We need the vacuum wall round a turbomolecular pump's rotor. The 8 kg pump hangs from it. Sizes in mm, z up from the base's top face.

- Base: bore 121, 8 deep. Four M5 screws on 131, from 45°. Three 6 mm dowels on 131, from 30°, stand 8 high and take crash torque.
- Stator rings, inside: 112.9 across up to z 74.8, then 109.97 up to z 103, with a 99 bore. An O-ring pushes them up with an estimated 1.3 kN.
- Chamber, at z 110: ISO-K 100, flange 130 x 12, recess 102 x 4.5. Claws reach in to 115; some users fit a collar on a 3 mm wire ring.
- Debris screen, in the recess: three 0.8 mm wire clips at z 106.9 spring out to 102.6 and must release by hand.
- Vent, at 0°, z 13: G1/8 screw, head 17, O-ring 9.5 x 2.

1e-8 mbar after a bake at 100 °C. 1,500 a year.

One piece from base to inlet flange has no joint to seal in between. It is turned from 6061-T6 hollow bar, then milled and drilled.

- **Shoulder at z 103.** The stator rings stop against a lip 2.5 mm thick below the recess. Even if it took the whole push, shear would be 1,300 / (π × 102 × 2.5) = 1.6 MPa.
- **Stepped bore.** Beside the lower rings the wall is 3.5 mm (120 over 113 mm). The claws limit the neck to 115 mm, where a 113 mm bore would leave 1 mm. The bore therefore narrows to 110 mm and leaves 2.5 mm.
- **Collar, 140 x 24 mm.** It holds the vent's 18 mm spot face and leaves 11 mm of thread behind the seal recess.
- **Spigot.** Its 118 mm groove leaves 1.5 mm for the 2 mm O-ring in the base's bore.
- **Recess.** The clips sit in a 102.6 mm groove with a ramp above, so a pull lifts them out. A half-round groove in the rim takes the wire ring.

The model, in CadQuery:

```python
"""Housing."""

from math import radians, tan
import cadquery as cq

EDGE, FINE_EDGE = 0.5, 0.3
PLAY = 0.03
G1_8 = 9.73
M5_CLEAR = 5.5
GLAND_H = 1.5
GLAND_W = 2.65
GLAND_OVER = 5.5
SPIGOT_D = 121
SPIGOT_H = 7
SPIGOT_GROOVE = 5.3
SCREW_PCD = 131
DOWEL_L = 16
DOWEL_CLEAR = 6.2
COLLAR_D, COLLAR_H, TUBE_D, TUBE_TOP, NECK_D, NECK_Z, HOUSING_H = 140, 24, 120, 76, 115, 80, 110
FLANGE_D, FLANGE_T, RECESS_D, RECESS_H, INLET_D = 130, 12, 102, 4.5, 99
CLAW_D, CLAW_H, RIM_GROOVE, RIM_GROOVE_Z = 125, 2, 3, 105
STACK_D, SPIDER_D, STACK_TOP = 113, 110, 103
CLIP_GROOVE_D, CLIP_GROOVE_W, CLIP_RAMP = 102.6, 0.9, 0.5  # the screen's clips ride up the ramp at a pull of 9 N
VENT_Z, VENT_FACE, VENT_SPOT, VENT_SEAL, VENT_TAP = 13, 69, 18, 9.5, 14.5  # G1/8 port to ISO 16030
RIM_T = 1
CLIP_GROOVE_Z = HOUSING_H - RECESS_H + RIM_T - FINE_EDGE


def section(*corners):
    """Half section of a turned piece. A corner is (diameter, z) or (diameter, z, chamfer)."""
    points = [cq.Vector(d / 2, z) for d, z, *_ in corners]
    outline = []
    for i, (point, corner) in enumerate(zip(points, corners)):
        if len(corner) == 3:
            for neighbour in (points[i - 1], points[(i + 1) % len(points)]):
                outline.append(point + (neighbour - point).normalized() * corner[2])
        else:
            outline.append(point)
    return cq.Workplane("XZ").polyline([(v.x, v.y) for v in outline]).close()


def gland(bore):
    """Diameter of the recess round an O-ring."""
    return bore + GLAND_OVER


back, ledge, ramp = HOUSING_H - FLANGE_T, HOUSING_H - RECESS_H, CLIP_GROOVE_Z + CLIP_GROOVE_W
body = section(
    (STACK_D, -SPIGOT_H, 1), (SPIGOT_D - PLAY, -SPIGOT_H, EDGE), (SPIGOT_D - PLAY, 0), (COLLAR_D, 0, FINE_EDGE),
    (COLLAR_D, COLLAR_H, FINE_EDGE), (TUBE_D, COLLAR_H), (TUBE_D, TUBE_TOP), (NECK_D, NECK_Z), (NECK_D, back),
    (FLANGE_D, back, EDGE), (FLANGE_D, HOUSING_H, EDGE), (RECESS_D, HOUSING_H, FINE_EDGE), (RECESS_D, ledge),
    (INLET_D, ledge), (INLET_D, STACK_TOP), (SPIDER_D, STACK_TOP), (SPIDER_D, NECK_Z), (STACK_D, TUBE_TOP),
).revolve()

# claw groove
claw = (
    cq.Sketch()
    .push([((NECK_D + CLAW_D) / 4, back)])
    .rect((CLAW_D - NECK_D) / 2, 2 * CLAW_H)
    .reset()
    .vertices()
    .fillet(1.5)
)
body = body.cut(cq.Workplane("XZ").placeSketch(claw).revolve())

seal_groove = section(
    (SPIGOT_D - 2 * GLAND_H, -SPIGOT_GROOVE), (SPIGOT_D, -SPIGOT_GROOVE),
    (SPIGOT_D, GLAND_W - SPIGOT_GROOVE), (SPIGOT_D - 2 * GLAND_H, GLAND_W - SPIGOT_GROOVE),
).revolve()
clip_groove = section(
    (0, CLIP_GROOVE_Z), (CLIP_GROOVE_D, CLIP_GROOVE_Z), (CLIP_GROOVE_D, ramp), (RECESS_D, ramp + CLIP_RAMP),
    (0, ramp + CLIP_RAMP),
).revolve()
# takes the wire ring of a collar flange
rim_groove = cq.Workplane("XZ").moveTo(FLANGE_D / 2, RIM_GROOVE_Z).circle(RIM_GROOVE / 2).revolve()
body = body.cut(seal_groove).cut(clip_groove).cut(rim_groove)

screws = cq.Workplane("XY").polarArray(SCREW_PCD / 2, 45, 360, 4).circle(M5_CLEAR / 2).extrude(COLLAR_H)
body = body.cut(screws)

dowel_depth = DOWEL_L / 2 + 1
dowel = section(
    (0, 0), (DOWEL_CLEAR, 0), (DOWEL_CLEAR, dowel_depth),
    (0, dowel_depth + DOWEL_CLEAR / 2 / tan(radians(59))),
).revolve().val()
dowels = cq.Workplane("XY").polarArray(SCREW_PCD / 2, 30, 360, 3).eachpoint(lambda at: dowel.moved(at))
body = body.cut(dowels)

vent = cq.Workplane("YZ", origin=(VENT_FACE, 0, VENT_Z))
result = (
    body
    .cut(vent.circle(VENT_SPOT / 2).extrude(COLLAR_D / 2 - VENT_FACE))
    .cut(vent.circle(gland(VENT_SEAL) / 2).extrude(-GLAND_H))
    .cut(vent.circle(G1_8 / 2).extrude(-VENT_TAP))
)
```
